We need a 20 litre tank for crop chemicals, slung under a spraying aircraft that works 10 degrees nose down. Datum is the middle of its four supports, at the height of their tops; x runs aft, z up.

- Supports: level shelves 30 mm wide at x ±81, reaching in to y ±132. The rails outside them leave 330 mm between them. A retaining plate lies 20 mm above each shelf, with an M4 screw at y ±138.
- On top, at z 129: a battery plate, on M4 screws at x ±30, y ±106.
- Underneath: a pump on four M4 screws, 40 x 60 mm apart, and a flow meter on two, 40 mm apart.
- A suction elbow in a 20 mm hole.
- Filling from above, ahead of x -230, by a screw cap with a 105 x 6 thread.

Liquid and batteries press down with 450 N at most. No more than 0.2 litre may stay behind. 500 a year.

HDPE stands the chemicals. Rotational moulding makes the tank hollow in one piece with a 3 mm wall, and its tool is affordable at 500 a year.

**Support.** Hollows above and below each support leave a ledge 20 mm high in the side. It rests on the shelf, so the wall bears the weight and the screws only retain it.

**Screws.** Fourteen blind bosses, formed by pins in the mould, take brass M4 inserts. No screw passes the wall, so none can leak.

**Emptying.** The floor falls 2.5 degrees forward to a sump 80 mm wide and 18 mm deep, with the outlet in its bottom. Nose down, the liquid runs the same way. I estimate under 0.1 litre left; this needs a test.

**Filling.** A nose runs forward from the main body and carries the neck at x -290. Its opening is 84 mm. Large radii on most outer edges help the plastic to spread evenly.

The part in CadQuery (millimetres):

```python
"""Tank. Its origin lies 231 mm below the brief's datum; x and y are the same."""

import math
import cadquery as cq

ARM_Z = 570
ARMS = [30, 90, 150, 210, 270, 330]
SOCKET_H = 56
LEG_R = 222
PLATE_T = 3
BOTTOM_Z = ARM_Z - SOCKET_H / 2 - PLATE_T
KNEE_Z = 440
FOOT_X = 361
FOOT_Y = 283
PAD_D = 39
RAIL_D = 18
RAIL_Z = 242
TEE_Z = 284
HANGER_X = 81
HANGER_BOLT_Y = 37
SHELF_Z = -11
LEG_TOP = cq.Vector(LEG_R * math.cos(math.radians(ARMS[0])), LEG_R * math.sin(math.radians(ARMS[0])), BOTTOM_Z)
KNEE, FOOT = cq.Vector(LEG_TOP.x, LEG_TOP.y, KNEE_Z), cq.Vector(FOOT_X, FOOT_Y, PAD_D / 2)
LEG_WAY = (FOOT - KNEE).normalized()
TEE_AT = KNEE + LEG_WAY * ((TEE_Z - KNEE_Z) / LEG_WAY.z)
RAIL_Y = TEE_AT.y
TANK_WALL, TANK_ROUND, TANK_CREASE, TANK_BOTTOM, TANK_BELT, TANK_DECK, TANK_NOSE_TOP = 3, 18, 3, 172, 244, 360, 392
TANK_HALF_W, TANK_REAR, TANK_FRONT = (118, 153, 134), (150, 186, 164), (-185, -205, -188)  # at the bottom, the belt and the deck
TANK_TIP, TANK_TIP_Z, TANK_TIP_HALF_W, TANK_NOSE_HALF_W, TANK_CHIN, TANK_RAMP = -368, 355, 52, 118, -198, (-208, -176)
LEDGE_Z, LEDGE_UNDER_Z, GROOVE_Y, GROOVE_W = RAIL_Z + RAIL_D / 2, RAIL_Z + SHELF_Z, 122, 46  # a second hollow runs down from under each ledge
FLOOR_FALL, SUMP_X, SUMP_D, SUMP_DEEP, SUMP_SLOPE = 2.5, -120, 80, 18, 35  # the floor falls forward to a sump, since the aircraft sprays nose down
FLOOR = cq.Location((0, 0, TANK_BOTTOM + 2), (0, 1, 0), -FLOOR_FALL)
FILLER_X = -290
FILLER_D = 100
FILLER_TOP = 417
FILLER_BORE = 84
FILLER_PITCH = 6
FILLER_RIDGE = 2.5
OUTLET_D = 20
PUMP_X = 78
PUMP_FEET = [(x, y) for x in (-20, 20) for y in (-30, 30)]
METER_X, METER_FEET = -38, [(0, -20), (0, 20)]
LOOP_Y = 106
LOOP_SCREW_X = 30
INSERT_D, INSERT_L, INSERT_PIN_D, INSERT_HOLE_L = 5, 8, 4.4, 10  # heat-set M4, in blind bosses that pins form and a drill sizes
LEDGE_INSERTS = [(x, side * (RAIL_Y - HANGER_BOLT_Y), LEDGE_Z) for x in (-HANGER_X, HANGER_X) for side in (-1, 1)]
DECK_INSERTS = [(x, y, TANK_DECK) for y in (-LOOP_Y, LOOP_Y) for x in (-LOOP_SCREW_X, LOOP_SCREW_X)]
FLOOR_INSERTS = [(at + x, y) for at, feet in ((PUMP_X, PUMP_FEET), (METER_X, METER_FEET)) for x, y in feet]


def tan(degrees):
    return math.tan(math.radians(degrees))


def turned(profile):
    """Revolves a profile of (radius, length) points about z."""
    return cq.Workplane("XZ").polyline(profile).close().revolve(360, (0, 0, 0), (0, 1, 0))


def placed(tool, places):
    """Copies of a solid at the places."""
    return cq.Workplane().newObject([tool.val().moved(place) for place in places])


def melted(body, lobe, crease):
    """Joins two solids and rounds the crease where their skins meet."""
    skins = [solid.shells().val() for solid in (body, lobe)]

    def on_both(edge):
        middle = cq.Vertex.makeVertex(*edge.positionAt(0.5).toTuple())
        return all(skin.distance(middle) < 0.001 for skin in skins)

    return body.union(lobe).edges().filter(on_both).fillet(crease)


def pebble(faces, inside, radius, wall):
    """The solid within flat faces, each given by three points, with all edges rounded; drawn in by the wall."""
    core = cq.Workplane("XY", origin=inside).box(900, 900, 900)
    for a, b, c in ([cq.Vector(q) for q in face] for face in faces):
        normal = (b - a).cross(c - a).normalized()
        normal = normal * math.copysign(1, normal.dot(cq.Vector(inside) - a))
        core = core.intersect(cq.Workplane(cq.Plane(a + normal * radius, b - a, normal)).rect(3000, 3000).extrude(3000))
    skins = core.solids().shell(radius - wall).shells().vals()
    outer = max(skins, key=lambda skin: skin.BoundingBox().DiagonalLength)
    return cq.Workplane(obj=cq.Solid.makeSolid(outer))


def level(z):
    return (0, 0, z), (1, 0, z), (0, 1, z)


def across(a, b):
    """The face through two (x, z) points that runs along y."""
    return (a[0], 0, a[1]), (b[0], 0, b[1]), (a[0], 1, a[1])


def left_and_right(*face):
    return [face, [(x, -y, z) for x, y, z in face]]


INSERT_PLACES = [cq.Location(q) for q in LEDGE_INSERTS + DECK_INSERTS] + [FLOOR * cq.Location((x, y, 0), (1, 0, 0), 180) for x, y in FLOOR_INSERTS]
OUTLET = FLOOR * cq.Location((SUMP_X, 0, -SUMP_DEEP))
NECK_THREAD_Z = FILLER_TOP - 19
NECK_FLANK = tan(10)
NECK_RIDGE = [(FILLER_D / 2 + out, NECK_THREAD_Z + up) for out, up in ((-0.4, -0.4 * NECK_FLANK), (FILLER_RIDGE, FILLER_RIDGE * NECK_FLANK), (FILLER_RIDGE, 1.9), (-0.4, 3.4))]


def ledge_groove(z, way, wall):
    """A hollow in the tank's side that runs up or down from a ledge."""
    half, near, far = GROOVE_W / 2 + 0.6 * wall, GROOVE_Y - wall, GROOVE_Y + 50 - wall
    return (
        cq.Workplane("XY", origin=(0, 0, z - way * wall))
        .polyline([(half, near), (half + 25, far), (-half - 25, far), (-half, near)])
        .close()
        .extrude(way * TANK_DECK)
        .edges("|Z")
        .fillet(8 + wall)
        .faces("<Z" if way > 0 else ">Z")
        .edges()
        .fillet(3 + wall)
    )


def sump(wall):
    """It hangs from the floor, and stands a little into the tank."""
    r, low, high = SUMP_D / 2 - wall / math.cos(math.radians(SUMP_SLOPE)), wall - SUMP_DEEP, wall + 2
    profile = [(0, low), (r + low * tan(SUMP_SLOPE), low), (r + high * tan(SUMP_SLOPE), high), (0, high)]
    return turned(profile).faces("<Z").edges().fillet(8 - wall)


def tank_body(wall=0):
    """The tank as a solid, or with a wall the room in it."""
    heights = TANK_BOTTOM, TANK_BELT, TANK_DECK
    main = [[(FLOOR * cq.Location(q)).toTuple()[0] for q in level(0)], level(TANK_DECK)]
    for k in (0, 1):
        main += [across((end[k], heights[k]), (end[k + 1], heights[k + 1])) for end in (TANK_REAR, TANK_FRONT)]
        main += left_and_right((0, TANK_HALF_W[k], heights[k]), (1, TANK_HALF_W[k], heights[k]), (0, TANK_HALF_W[k + 1], heights[k + 1]))
    nose = [level(TANK_NOSE_TOP), level(TANK_BOTTOM + 8), across((TANK_TIP, 0), (TANK_TIP, 1)), across((TANK_TIP, TANK_TIP_Z), (TANK_CHIN, TANK_BOTTOM)),
            across((TANK_RAMP[0], TANK_NOSE_TOP), (TANK_RAMP[1], TANK_DECK)), across((-140, 0), (-140, 1)),
            *left_and_right((TANK_TIP, TANK_TIP_HALF_W, TANK_DECK), (TANK_FRONT[2], TANK_NOSE_HALF_W, TANK_DECK), (TANK_FRONT[2], TANK_NOSE_HALF_W, TANK_BELT)),
            *left_and_right((0, TANK_NOSE_HALF_W - 8, 0), (1, TANK_NOSE_HALF_W - 8, 0), (0, TANK_NOSE_HALF_W - 8, 1))]

    # a pin, or with a wall the boss that melts onto it
    pin_r, pin_end = INSERT_PIN_D / 2 + wall, -INSERT_HOLE_L - wall
    pocket = turned([(0, 1), (pin_r, 1), (pin_r, pin_end), (0, pin_end)]).faces("<Z").edges().fillet(1 + 1.07 * wall)

    r, flare, foot, top = FILLER_D / 2 - wall, 2 + 0.6 * wall, TANK_NOSE_TOP - wall, FILLER_TOP - wall
    neck = turned([(0, foot - 1), (r + flare + 1, foot - 1), (r, foot + flare), (r, top), (0, top)])

    body = melted(
        pebble(main, (0, 0, TANK_BELT), TANK_ROUND, wall),
        pebble(nose, (-220, 0, 300), TANK_ROUND - 4, wall),
        TANK_CREASE + wall,
    )
    hangers = [cq.Location((x, 0, 0), (0, 0, 1), a) for x in (-HANGER_X, HANGER_X) for a in (0, 180)]
    body = body.cut(placed(ledge_groove(LEDGE_Z, 1, wall), hangers))
    body = body.cut(placed(ledge_groove(LEDGE_UNDER_Z, -1, wall), hangers))
    body = melted(body, placed(sump(wall), [FLOOR * cq.Location((SUMP_X, 0, 0))]), TANK_CREASE + wall)
    body = body.union(neck.translate((FILLER_X, 0, 0)))
    if not wall:
        ridge_r, ridge_z = NECK_RIDGE[0]
        helix = cq.Wire.makeHelix(FILLER_PITCH, FILLER_PITCH, ridge_r, cq.Vector(0, 0, ridge_z))
        turn = (
            cq.Workplane("XZ")
            .polyline(NECK_RIDGE)
            .close()
            .sweep(helix, isFrenet=True)
            .rotate((0, 0, 0), (0, 0, 1), 180)
            .translate((FILLER_X, 0, 0))
        )
        body = body.union(turn).union(turn.translate((0, 0, FILLER_PITCH)))
    return body.cut(placed(pocket, INSERT_PLACES))


result = (
    tank_body()
    .cut(tank_body(TANK_WALL))
    .cut(cq.Workplane("XY", origin=(FILLER_X, 0, FILLER_TOP - 2 * TANK_WALL)).circle(FILLER_BORE / 2).extrude(2 * TANK_WALL))
    .cut(placed(cq.Workplane().cylinder(4 * TANK_WALL, OUTLET_D / 2), [OUTLET]))
    .cut(placed(cq.Workplane().cylinder(2 * (INSERT_L + 1), INSERT_D / 2), INSERT_PLACES))
)
```
